Under the swinging base link of a hospital robot, the left half of the underside needs a smooth cover, 25 a year, that bears its own weight, kicks and wet cleaning. With the origin on the floor at the link's upright axis and x along the link, it fastens with M5 screws under bosses at height 124 mm at (470, -230), (800, -190) and (1235, -182), and to nuts behind its round wall at radius 393 mm, height 78 mm and angles of -116° and -168°. It must clear the fixed base, which reaches 375 mm from the axis, a fixed floor ring of 800 mm diameter that ends 42 mm up and a scanner of 104 mm diameter at x = 615, meet its right-hand partner at y = 0, and tuck behind an upper cover (radius 400 mm here, 346 mm at x = 1235) whose edge rises from 101 mm at the nose through 142.5 mm at x = 430 and 240.5 mm at x = 1190 to 244 mm from x = 1292.

A shell over 1.9 m long at 25 a year suits vacuum forming: 4 mm ABS over one mould, then routing and drilling. It is tough against kicks, and paint stands up to cleaning.

The round part reaches down to 46 mm, leaving 4 mm over the floor ring. Its 760 mm opening lets the base through. Further out the floor of the skirt rises to 120 mm, so the 4 mm sheet lies directly against the bosses at 124 mm.

All walls widen upward, the upright ones by 1.2°, so the sheet leaves its mould. The long lower edges slope at 45° and are well rounded, which thins the sheet less than a sharp corner would.

The top edge runs 6 mm higher than the upper cover's edge and sits inside it, so the joint shows no gap. A 110 mm hole leaves 3 mm round the scanner. The half ends 0.2 mm short of the middle.

ABS grows about 0.08 mm per metre and °C more than the iron link: over the 1407 mm along x from the hole at -116° to the one at x = 1235, 10 °C make 1.1 mm, and two 5.5 mm holes on M5 screws would give way by only 0.5 mm, so the sheet would buckle or crack at its screws. So only the hole at x = 470 is 5.5 mm, and places the sheet. The other four are 8 mm, with 15 mm washers under the heads, and leave 1.5 mm each way; the one at x = 1235, 765 mm from the fixed one, shifts by 0.6 mm in 10 °C. The screws are tightened only until snug, so that the sheet can slide.

The part in build123d (millimetres):

```python
"""Skirt left."""

import math
from collections import namedtuple
from functools import cache
from build123d import *

LINK = 1235  # from the link's upright axis to the one at its far end
WALL = 4
SEAM = 0.2  # each half of a cover ends this far from the middle
LINK_R1, LINK_R2, LINK_DRAFT = 400, 346, 1.2
LINK_SEAM = [(-460, 98, 0), (430, 140, 2500), (1190, 244, 1500), (1700, 244, 0)]
FLANK_Z = 138
SKIRT_INSET, SKIRT_LAP, SKIRT_FOOT, SKIRT_FLOOR = 6, 6, 46, 120
SKIRT_R1, SKIRT_R2, SKIRT_OPENING = 420, 228, 760
PITCH = {3: 0.5, 4: 0.7, 5: 0.8, 6: 1, 8: 1.25, 10: 1.5, 12: 1.75, 16: 2, 20: 2.5}
CLEARANCE = {3: 3.4, 4: 4.5, 5: 5.5, 6: 6.6, 8: 9, 10: 11, 12: 13.5, 16: 17.5, 20: 22}
STOCK = 4  # on cast faces that are machined
X = (1, 0, 0)
Y = (0, 1, 0)
NZ = (0, 0, -1)
UPWARD = (Align.CENTER, Align.CENTER, Align.MIN)
O_LEAD_ANGLE = 20
SCANNER_X = 615
SCANNER_D = 104
SKIRT_SCREWS = [(470, 230), (800, 190), (LINK, 182)]
HANGER_ANGLES = (116, 168)
HANGER_SCREW_Z = 78
FREE_HOLE = 8  # for M5 under a 15 mm washer: the ABS grows more than the iron link


def outline(corners, plane=Plane.XY, inset=0):
    """A face through corners (x, y) or (x, y, radius)."""
    with BuildSketch() as sketch:
        Polygon(*[c[:2] for c in corners], align=None)
        for x, y, radius in (c for c in corners if len(c) > 2 and c[2]):
            fillet(sketch.vertices().sort_by_distance((x, y, 0))[0], radius)
        if inset:
            offset(amount=-inset, kind=Kind.INTERSECTION)
    face = sketch.face()
    return plane * (face if face.normal_at().Z > 0 else -face)


def pear(r1, r2, length, plane=Plane.XY):
    """Two circles, the second at length along x, and their common tangents."""
    sin = (r1 - r2) / length
    cos = math.sqrt(1 - sin * sin)
    with BuildSketch() as sketch:
        with BuildLine():
            near = ThreePointArc((r1 * sin, r1 * cos), (-r1, 0), (r1 * sin, -r1 * cos))
            far = ThreePointArc((length + r2 * sin, -r2 * cos), (length + r2, 0), (length + r2 * sin, r2 * cos))
            Line(near @ 1, far @ 0)
            Line(far @ 1, near @ 0)
        make_face()
    return plane * sketch.face()


def level(z, up=1):
    """A plane at height z that looks up or down; its x is the piece's."""
    return Plane((0, 0, z), (1, 0, 0), (0, 0, up))


def creases(shape, least=12):
    """The edges at which two faces meet under an angle."""
    faces = {}
    for face in shape.faces():
        for edge in face.edges():
            faces.setdefault(edge, []).append(face)
    return ShapeList(e for e, f in faces.items() if len(f) == 2 and f[0].normal_at(e @ 0.5).get_angle(f[1].normal_at(e @ 0.5)) > least)


def on_z(z, points=((0, 0),)):
    return [(x, y, z) for x, y in points]


def facing(point, out, x_dir=None):
    return (Plane(point, x_dir, out) if x_dir else Plane(point, z_dir=out)).location


def rectangle(x, y, radius=0):
    return [(x[0], y[0], radius), (x[1], y[0], radius), (x[1], y[1], radius), (x[0], y[1], radius)]


def lead_rise(length, angle=O_LEAD_ANGLE):
    return round(length * math.tan(math.radians(angle)), 3)


Holes = namedtuple("Holes", "at out d depth kind blind")  # kind: drill, ream or tap
Seat = namedtuple("Seat", "at out d depth rough lead core lead_angle", defaults=[0, 0, 0, 0, 45])  # a round face or bore; rough: the hole before; core: what is left standing
Flat = namedtuple("Flat", "at out corner sunk", defaults=[0, 0])  # a face between two opposite corners; sunk: below the face round it


def drilled(at, out, d, depth):
    return Holes(at, out, d, depth, "drill", False)


def clear(at, out, m, depth):
    return drilled(at, out, CLEARANCE[m], depth)


def pilot(holes):
    """Diameter and depth of the drill that goes first."""
    if holes.kind == "tap":
        return round(holes.d - PITCH[holes.d] + 0.01, 1), holes.depth + 2 * PITCH[holes.d]
    return (round(holes.d) - 0.15, holes.depth + 1) if holes.kind == "ream" else (holes.d, holes.depth)


def cutter(feature):
    """What one hole or seat takes away, as a profile."""
    r, depth, over = feature.d / 2, feature.depth, 2 * STOCK
    if isinstance(feature, Seat):
        rim = r + lead_rise(feature.lead, feature.lead_angle)
        mouth = [(r, -feature.lead), (rim, 0), (rim, over)] if feature.lead else [(r, over)]
        return [(feature.core / 2, over), (feature.core / 2, -depth), (r, -depth), *mouth]
    if not feature.blind:
        return [(0, 1), (0, -depth - 1), (r, -depth - 1), (r, 1)]
    d, deep = pilot(feature)
    wall = [(d / 2, -deep), (d / 2, -depth), (r, -depth)] if feature.kind == "tap" else [(r, -deep)]
    return [(0, 1), (0, -deep - 0.3 * d), *wall, (r, 1)]


def machine(features):
    for feature in features.values():
        if isinstance(feature, Flat):
            plane = Plane(feature.at[0], Y if feature.out[0] else X, feature.out)
            far = plane.to_local_coords(Vector(feature.at[1]))
            extrude(outline(rectangle((0, far.X), (0, far.Y), feature.corner), plane), feature.sunk + 2 * STOCK, feature.out, mode=Mode.SUBTRACT)
        else:
            tool = Solid.revolve(outline(cutter(feature), Plane.XZ), 360, Axis.Z)
            add([facing(p, feature.out) * tool for p in feature.at], mode=Mode.SUBTRACT)


def holes_on(place, points):
    return [tuple((place * Pos(*p)).position) for p in points], tuple(place.z_axis.direction)


def under_seam(lift=0):
    seam = [(x, z + lift, r) for x, z, r in LINK_SEAM]
    return outline([*seam, (seam[-1][0], 0), (seam[0][0], 0)], Plane.XZ)


def skirt_radius(z):
    """Outer radius of the round wall at height z."""
    return LINK_R1 - SKIRT_INSET + 0.5 + (z - FLANK_Z) * math.tan(math.radians(LINK_DRAFT))


@cache
def skirt_skin(wall=0):
    inset, top, floor = SKIRT_INSET + wall, 280, SKIRT_FLOOR + wall
    lean = math.tan(math.radians(LINK_DRAFT))
    with BuildPart() as belly:
        spreads = [(z, z - SKIRT_FLOOR - wall * math.sqrt(2)) for z in (floor, top + 5)]
        loft([pear(SKIRT_R1 + s, SKIRT_R2 + s, LINK, level(z)) for z, s in spreads], ruled=True)
        fillet(belly.edges().group_by(Axis.Z)[0], 50 - wall)
        walls = [(z, inset - (z - FLANK_Z) * lean) for z in (floor - 5, top)]
        loft([pear(LINK_R1 - s, LINK_R2 - 5 - s, LINK, level(z)) for z, s in walls], ruled=True, mode=Mode.INTERSECT)
        fillet(creases(belly.part).filter_by_position(Axis.Z, 0, top - 1), 10 - wall)
    with BuildPart() as skin:
        foot = SKIRT_FOOT + wall
        with Locations((0, 0, foot)):
            Cone(*[skirt_radius(z) - wall for z in (foot, top)], top - foot, align=UPWARD)
        fillet(skin.edges().sort_by(Axis.Z)[0], 11 - wall)
        add(belly.part)
        fillet(creases(skin.part).filter_by_position(Axis.Z, 0, top - 1), 6 + wall)
    return skin.part


HANGER_SCREW = facing((skirt_radius(HANGER_SCREW_Z), 0, HANGER_SCREW_Z), X, Y) * Rot(LINK_DRAFT, 0, 0)  # on the skirt's outside; y runs up the wall


def skirt_cuts(hand):
    """The first screw places the sheet; at the others it slides as it grows."""
    fixed, *free = on_z(SKIRT_FLOOR, [(x, hand * y) for x, y in SKIRT_SCREWS])
    return {"fixed screw": clear([fixed], NZ, 5, WALL), "free screws": drilled(free, NZ, FREE_HOLE, WALL),
            **{f"hanger {k + 1}": drilled(*holes_on(Rot(0, 0, hand * a) * HANGER_SCREW, [(0, 0)]), FREE_HOLE, WALL) for k, a in enumerate(HANGER_ANGLES)}}


@cache
def make_skirt_right():
    with BuildPart() as skirt:
        add(skirt_skin())
        add(skirt_skin(WALL), mode=Mode.SUBTRACT)
        extrude(Pos(0, SEAM, 0) * under_seam(SKIRT_LAP), 2 * LINK_R1, Y, mode=Mode.INTERSECT)
        for x, z, d in ((0, SKIRT_FOOT, SKIRT_OPENING), (SCANNER_X, SKIRT_FLOOR, SCANNER_D + 6)):
            with Locations((x, 0, z)):
                Cylinder(d / 2, 3 * WALL, mode=Mode.SUBTRACT)
        machine(skirt_cuts(1))
    return skirt.part


def other_hand(piece):
    with BuildPart() as other:
        add(piece)
        mirror(about=Plane.XZ, mode=Mode.REPLACE)
    return other.part


@cache
def make_skirt_left():
    return other_hand(make_skirt_right())


result = make_skirt_left()
```
